A navigation lidar must scan level to the floor, although the welded post beneath it never stands quite true. This bracket holds the lidar and lets a fitter level it.

Datum: the lidar's axis, at the underside of its housing; x rearward.
- Lidar: 0.8 kg, housing 106 mm square and 60 mm high. Four M5 threads in its rear face, x = 53 mm, at y ±35 mm, z 12 and 48 mm.
- Its plug points down at x = 18 mm, 16 mm across and 20 mm long.
- The beam leaves at about z = 85 mm; stay below 65 mm.
- Head plate below, top face at z = −58 mm, with M5 threads at (−16, 0) and (32, ±35) mm.
- The truck brakes at 1.7 m/s².
- 300 a year, dry indoor use.

Three points define a plane, so the bracket stands on one fixed foot and two adjustable ones, on the M5 threads given. One turn of a levelling screw, 0.8 mm, tilts the lidar 0.65° sideways over the 70 mm between the rear feet. Turning both tilts it about 1° fore and aft over 48 mm.

The bracket is an L of 4 mm aluminium 5052, which bends without cracking at an inner radius of 5 mm. It is laser cut, bent once and painted.

The base lies at z = −27 to −23 mm, so the 20 mm plug ends 3 mm above it, and a 20 mm hole passes the cable on. Below it, 31 mm remain for the levelling nuts.

The upright rises to z = 60 mm, level with the housing's top and under the beam. Four 5.5 mm holes take the lidar's screws. With the lidar's weight 53 mm from the upright, the 100 mm wide bend sees less than 2 MPa.

The model, in build123d:

```python
"""Lidar bracket. z = 0 is the underside of its base, 27 mm below the lidar's housing, and the lidar's axis stands at x = 50.
LIDAR_Z and LEVEL_Z are heights above the floor."""

from build123d import *

def outline(points, radii=0):
    """A closed polygon as a face; radii rounds all corners, or those of a dict {index: radius}."""
    face = Face(Wire.make_polygon(points))
    for k, r in (radii.items() if isinstance(radii, dict) else [(k, radii) for k in range(len(points)) if radii]):
        face = face.fillet_2d(r, [face.vertices().sort_by_distance(points[k])[0]])
    return face if face.normal_at().Z > 0 else -face


LIDAR_HOLE = 20
LIDAR = (106, 60)
LIDAR_X = 50
LIDAR_Z = 1612
LEVEL_Z, LEVEL_T, LEVEL_FEET, LIDAR_PLUG_X = 1585, 4, [(34, 0), (82, -35), (82, 35)], 68
LIDAR_SCREWS = [(y, z) for y in (-35, 35) for z in (12, 48)]
X, Y, Z = Vector(1, 0, 0), Vector(0, 1, 0), Vector(0, 0, 1)
DOWN = (Align.CENTER, Align.CENTER, Align.MAX)
CLEAR = {3: 3.4, 4: 4.5, 5: 5.5, 6: 6.6, 8: 9, 12: 13}


def facing(point, way, x_dir=None):
    """A place whose z points the given way."""
    return Plane(Vector(point), z_dir=way, x_dir=x_dir or (Y if abs(Vector(way).X) > 0.9 else X - Vector(way) * Vector(way).X)).location


def on(points, z):
    """Places at a height, facing up."""
    return [Pos(x, y, z) for x, y in points]


def drill(places, d, depth):
    with Locations(*places):
        Cylinder(d / 2, depth, align=DOWN, mode=Mode.SUBTRACT)


def both_sides(points):
    """A half outline (u, v) with its mirror image in v."""
    return [*points, *((u, -v) for u, v in reversed(points))]


def flange(a, b, t, r, shape):
    """A square bend along the edge a to b of a sheet on z = 0, and its flange; shape: a height, or a face of (along the edge, height)."""
    a, b = Vector(a), Vector(b)
    way, length = (b - a).normalized(), (b - a).length
    out = Vector(way.Y, -way.X)
    if not isinstance(shape, Face):
        shape = outline([(0, r + t), (length, r + t), (length, shape), (0, shape)], {2: 3, 3: 3})
    bend = Solid.revolve(Face(Wire.make_polygon([a, b, b + Z * t, a + Z * t])), 90, Axis(a + Z * (r + t), -way))
    return bend.fuse(Solid.extrude(Plane(a + out * r, x_dir=way, z_dir=out) * shape, out * t))


t, rear = LEVEL_T, LIDAR_X + LIDAR[0] / 2
with BuildPart() as bracket:
    extrude(outline(both_sides([(rear - LIDAR[0], 50), (rear - 5, 50)]), {0: 8, 3: 8}), t)
    add(flange((rear - 5, -50), (rear - 5, 50), t, 5, LIDAR_Z + LIDAR[1] - LEVEL_Z))
    drill(on(LEVEL_FEET, t), CLEAR[5], t)
    drill(on([(LIDAR_PLUG_X, 0)], t), LIDAR_HOLE, t)
    drill([facing((rear + t, y, LIDAR_Z - LEVEL_Z + z), X) for y, z in LIDAR_SCREWS], CLEAR[5], t)

result = bracket.part
```
